800 a year, four to a robot: small anchors that tie a body cover to the frame without any screw showing outside.

The cover is 3 mm ABS with an inside radius of 194 mm about a vertical axis. A horizontal aluminium plate, 3 mm thick, ends a few millimetres inside it. The anchor stands on the plate's upper face and holds to the cover's inner wall. An M4 x 10 screw comes up through a 4.5 mm hole in the plate, 182 mm from the axis, so 12 mm inside the cover.

Each anchor carries a quarter of a cover of about 1.2 kg, and up to 30 N when someone pushes the robot. The cover comes off for service, so the thread must stand repeated use. Indoors, with some peroxide mist about.

ABS is the natural choice, since it bonds to an ABS cover without a mark outside. The block is milled from 10 mm sheet, as a laser would melt and char ABS this thick and give off hydrogen cyanide; its outline carries all the shape, and no mould is needed.

The outer face follows the cover's 194 mm inside radius, so the adhesive film stays even. It is 24 mm wide and 10 mm high: 30 N over 240 mm² is 0.13 MPa, very little for a bond.

Plastic threads wear when a cover is taken off often. A 5 mm hole therefore takes an M4 brass insert, 8 mm long, set hot from the plate's side. The hole goes right through. About 7 mm of the screw engages.

The hole lies 12 mm from the cover, and the block reaches 8 mm beyond it, leaving 5.5 mm of plastic behind the insert. The two inner corners are chamfered 5 mm.

CAD program (CadQuery, mm):

```python
"""Shell block. The origin lies on the screw's axis, at the plate's upper face; z points up, the cover lies toward -y and its axis at y = 182."""

import cadquery as cq

WALL = 3  # formed and hot-bent ABS
BODY_R = 197
BLOCK, BLOCK_SCREW = (24, 20, 10), 12  # bonded shell block, and its insert's distance from the shell
INSERT_HOLE = 5  # M4 heat-set insert

w, deep, h = BLOCK
shell = (
    cq.Workplane("XY", origin=(0, BODY_R - WALL - BLOCK_SCREW, 0))
    .circle(BODY_R - WALL)
    .extrude(h)
)
block = (
    cq.Workplane("XY", origin=(0, deep / 2 - BLOCK_SCREW - 0.5, 0))
    .box(w, deep + 1, h, centered=(True, True, False))
    .edges("|Z and >Y")
    .chamfer(5)
    .intersect(shell)
    .faces(">Z")
    .workplane(origin=(0, 0, 0))
    .hole(INSERT_HOLE)
)

result = block
```
